- Joins two neighbouring tubes at the end of a refrigerant coil, so that the flow turns back into the next pass.
- Datum: the floors of the two tube sockets, which lie level.
- Sockets: 25 mm between centres, 8.1 mm bore, 8 mm deep, in copper tube with a 0.3 mm wall. They are brazed with a torch, with other joints close by.
- Space: the side of the case is 58 mm from the datum. In front of one of the condenser's bends, the body of the pressure switch stands only 33 mm from it.
- Holds R134a at up to 26 bar, and 40 bar at proof.
- Works between -40 and 55 °C, in wet air.
- Each unit needs 17, which makes 68,000 a year.

The sockets settle the tube at 8 mm outside, with 0.05 mm a side for the braze, and the legs at 25 mm. The centreline radius is then 12.5 mm, only about one and a half diameters.

Such a tight bend stretches its outer side. A 0.4 mm wall thins there to about 0.4 x 12.5 / 16.5 = 0.30 mm, so after bending it still matches the tubes it joins. At 40 bar that place carries about 4 x 7.6 / (2 x 0.30) = 51 MPa. Annealed copper breaks at about 220 MPa, so the bend won't burst. But it yields at about 40 to 70 MPa, so the proof pressure may stretch it very slightly. At 26 bar the stress is only 33 MPa.

Each leg is straight for 14 mm. Of this, 8 mm fills the socket and 6 mm stands free, so the curve, which bending leaves slightly oval, stays out of the braze gap. The whole bend rises 30.5 mm from the socket floors and stays well clear of the case. The pressure switch leaves only 2.5 mm in front of the one bend that it faces, so this bend must be pushed down to the socket floors before it is brazed.

It is bent from plain copper tube, the same metal as the sockets, and needs no fittings.

The part in FreeCAD (millimetres):

```python
"""Return bend."""

import FreeCAD as App
import Part
from FreeCAD import Vector

TUBE = 8
BEND_WALL = 0.4
TUBE_PITCH = 25
BEND_LEG = 14

outer = Part.Face(Part.Wire(Part.makeCircle(TUBE / 2)))
inner = Part.Face(Part.Wire(Part.makeCircle(TUBE / 2 - BEND_WALL)))
ring = outer.cut(inner).Faces[0]

leg = ring.extrude(Vector(0, 0, BEND_LEG))
other_leg = leg.translated(Vector(TUBE_PITCH, 0, 0))
bend = ring.translated(Vector(0, 0, BEND_LEG)).revolve(
    Vector(TUBE_PITCH / 2, 0, BEND_LEG), Vector(0, 1, 0), 180)

result = leg.multiFuse([bend, other_leg]).removeSplitter()
Part.show(result)
```
